A pair of replaceable plates does the gripping in a 150 mm bench vise. Each lies in a seat 15.5 mm deep whose ledge is 24 mm below the jaw's top, across the full 150 mm width, and must stand 0.5 mm proud of the ledge's front. Two M6 countersunk screws, 25 mm long, hold it; their tapped holes are 100 mm apart, 12 mm below the top, and need at least 9 mm of thread engaged. The plates squeeze work with 10 kN, often on a small area, and must keep steel from slipping in any direction while files and saws touch them. No screw head may touch the work. The shop has no serration cutter, and the need is 10,000 plates a year.

Files and small hard workpieces would soon wear a soft face, so the plate is C45, sawn from bar, machined, then hardened and ground. At 150 x 24 x 16 mm it fills its seat and stands 0.5 mm proud of the ledge: the back takes the grip and the lower edge takes downward blows, so the screws only keep it in place.

Slip can come from any side, so two sets of V grooves cross at 45 degrees to the edges. They are 0.8 mm deep and 4 mm apart measured along the edge. Every groove runs out at the edges, so an ordinary V cutter can mill them one by one.

The screw holes are 6.6 mm with 90 degree countersinks, opened so that the heads lie 0.5 mm below the face. That leaves 9.5 mm of each screw in the jaw. Since the plate is symmetrical, one design serves both jaws. The top edge is ground later, together with the jaw.

The part in CadQuery (millimetres):

```python
"""Jaw plate. Gripping face on z = 0."""

from math import cos, radians
import cadquery as cq

JAW_W = 150
PLATE_T = 16
PLATE_H = 24
SCREW_SPAN = 100
SCREW_HEAD = 13.44
SCREW_SINK = 0.5
SCREW_HOLE = 6.6
GROOVE_PITCH, GROOVE_DEPTH, GROOVES = 4, 0.8, 43

plate = (
    cq.Workplane("XY")
    .rect(JAW_W, PLATE_H)
    .extrude(-PLATE_T)
    .rarray(SCREW_SPAN, 1, 2, 1)
    .cskHole(SCREW_HOLE, SCREW_HEAD + 2 * SCREW_SINK, 90)
)

for way in (1, -1):
    grooves = (
        cq.Workplane(cq.Plane(origin=(0, 0, 0), xDir=(way, -1, 0), normal=(1, way, 0)))
        .rarray(GROOVE_PITCH * cos(radians(45)), 1, GROOVES, 1)
        .polygon(4, 2 * GROOVE_DEPTH)
        .extrude(JAW_W / 2, both=True)
    )
    plate = plate.cut(grooves)

result = plate
```
